Please design the socket that holds one leg of the mower's sensor arch. Heights run from the top face of the floor, a 3 mm steel plate with a 63.9 mm hole that the socket passes through.

The leg is a 33.7 mm tube in two plastic bushes, one pressed into each end of the socket. Each bush has a 60 mm collar and a spigot 56.6 mm across and 22 mm long. The lower one continues at 55.2 mm for another 30 mm, and its collar bears on the socket at -63 mm. An M8 bolt crosses socket, bush and leg at -25 mm.

In a 3 g sideways jolt the leg is pushed with 120 N, 510 mm above the floor. The socket stands outdoors, in rain and wet grass. We need 800 a year.

The floor's hole sets the outside at 63.5 mm, which leaves 0.2 mm all round before welding. I turn it from S235, because it must weld to the floor and both bush seats must share one axis.

It is 172 mm long, from -63 to +109 mm. That puts the bush seats about 150 mm apart, so the jolt loads the lower bush with only about 120 x 412 / 150 = 330 N.

The bore is 55.5 mm, a 4 mm wall. Each end is opened to 56.5 mm for 23 mm: the spigots press in with 0.1 mm of interference, and the longer bush's tail slides past. At the floor the jolt makes 61 N m. The leg itself still carries 330 N x 52 mm = 17 N m of that there, and the other 44 N m is 4 MPa in this tube.

The floor's weld lies 37 mm from the lower seat, so its heat pulls little on that bore. A 9 mm cross hole, 38 mm from the lower end, takes the M8 bolt.

Bare S235 would rust in rain and wet grass, so the socket is painted after welding, with both bush seats masked: a 0.07 mm coat there would raise the interference from 0.1 to 0.24 mm.

The model, in FreeCAD:

```python
"""Socket. Its origin is the middle of its lower end, 63 mm below the floor's top face; z points up.

SOCKET_Z and SOCKET_BOLT_Z are heights above the ground, where the floor's top face lies at 368.
"""

import FreeCAD as App
import Part
from FreeCAD import Vector

CLEAR = {3: 3.4, 4: 4.5, 5: 5.5, 6: 6.6, 8: 9, 10: 11, 12: 13}  # clearance holes
SOCKET_D, SOCKET_WALL, SOCKET_Z, SOCKET_BOLT_Z = 63.5, 4, (305, 477), 343
SOCKET_H = SOCKET_Z[1] - SOCKET_Z[0]
SOCKET_HOLE = CLEAR[8]

chamfer = 0.5
outer_r = SOCKET_D / 2
bore_r = outer_r - SOCKET_WALL
seat_r, seat_h = 56.5 / 2, 23

# (radius, z) along stepped diameters, with the outer corners chamfered
outside = [
    (outer_r - chamfer, 0),
    (outer_r, chamfer),
    (outer_r, SOCKET_H - chamfer),
    (outer_r - chamfer, SOCKET_H),
]
inside = [
    (seat_r + chamfer, 0),
    (seat_r, chamfer),
    (seat_r, seat_h),
    (bore_r, seat_h),
    (bore_r, SOCKET_H - seat_h),
    (seat_r, SOCKET_H - seat_h),
    (seat_r, SOCKET_H - chamfer),
    (seat_r + chamfer, SOCKET_H),
]
points = [Vector(r, 0, z) for r, z in outside + inside[::-1]]
profile = Part.Face(Part.makePolygon(points + points[:1]))
socket = profile.revolve(Vector(0, 0, 0), Vector(0, 0, 1), 360)

hole = Part.makeCylinder(
    SOCKET_HOLE / 2,
    2 * SOCKET_D,
    Vector(0, -SOCKET_D, SOCKET_BOLT_Z - SOCKET_Z[0]),
    Vector(0, 1, 0),
)

result = socket.cut(hole)
Part.show(result)
```
